A 0.3 mm fuse wire restrains a spring-loaded rod inside a sand-filled fuse. An insulating support must hold the wire away from the striker's housing and return its pull. 30,000 a year.

Datum: the end of a steel socket on the housing, 8 mm outside, with a 5 mm bore 5.6 mm deep. Positive is away from the housing.
- A rod seal needs the innermost 2.6 mm of the socket, and this part must shut it in.
- The rod, 2 mm across, runs on the axis. The wire passes through its eye at +28 mm.
- The rod pulls toward the housing with 60 N. The wire must turn back round the support on both sides of the eye, one end going to the housing.
- The other end is welded to a countersunk rivet, 1.6 mm across with a 2.8 mm, 75° head, which this part carries.
- Everything lies in an 11.8 mm bore, and sand must reach the wire.
- The loaded wire parts at about 800 °C.

Insulation beside a melting wire means ceramic, and ceramic should be loaded in compression. Steatite tube is extruded, cut to shape green and fired.

The tube is 8 mm across, like the socket, and runs to +35 mm. A pilot 4.9 mm across and 3 mm long enters the socket and leaves 2.6 mm for the seal. The rod runs in a 2.2 mm bore.

The far end opens to 3.4 mm over 9 mm and is cut by a 3 mm slot. This makes two horns, with room for the wire to be threaded and for sand to enter. Their tips have a full 1.15 mm radius, so the wire turns without a kink. Its pull then presses the tube into the socket and needs no other fastening.

One horn has the countersunk rivet hole, 5 mm from the tip. With 30 N on the wire's inner leg and about 16 N behind the horn, 46 N on some 9 mm² gives 5 MPa there.

The part in build123d (millimetres):

```python
"""Wire bridge. z = 0 is at the horns' tips and z runs toward the housing; the socket's end, the brief's datum, is at z = 35."""

from build123d import *

rod_hole = 2.2
gland_d = 5
gland_l = 2.6
socket_l = 5.6
bridge_r, bridge_l, bridge_play, fork_w, fork_l, slot_w = 4, 35, 0.1, 3.4, 9, 3
terminal_d = 1.6
terminal_head = 2.8
terminal_angle = 75
terminal_inset = 5
horn_r = (bridge_r - fork_w / 2) / 2

pilot_r, top = (gland_d - bridge_play) / 2, bridge_l + socket_l - gland_l
with BuildPart() as bridge:
    with BuildSketch(Plane.XZ):
        with BuildLine():
            side = Polyline((bridge_r, horn_r), (bridge_r, bridge_l), (pilot_r, bridge_l), (pilot_r, top), (rod_hole / 2, top),
                            (rod_hole / 2, fork_l), (fork_w / 2, fork_l), (fork_w / 2, horn_r))
            ThreePointArc(side @ 1, (bridge_r - horn_r, 0), side @ 0)
        make_face()
    revolve()
    Box(slot_w, 3 * bridge_r, 2 * fork_l, mode=Mode.SUBTRACT)  # lets the wire and the sand in
    with Locations(Pos(bridge_r, 0, terminal_inset) * Rot(Y=90)):
        CounterSinkHole((terminal_d + bridge_play) / 2, terminal_head / 2, bridge_r, terminal_angle)

result = bridge.part
```
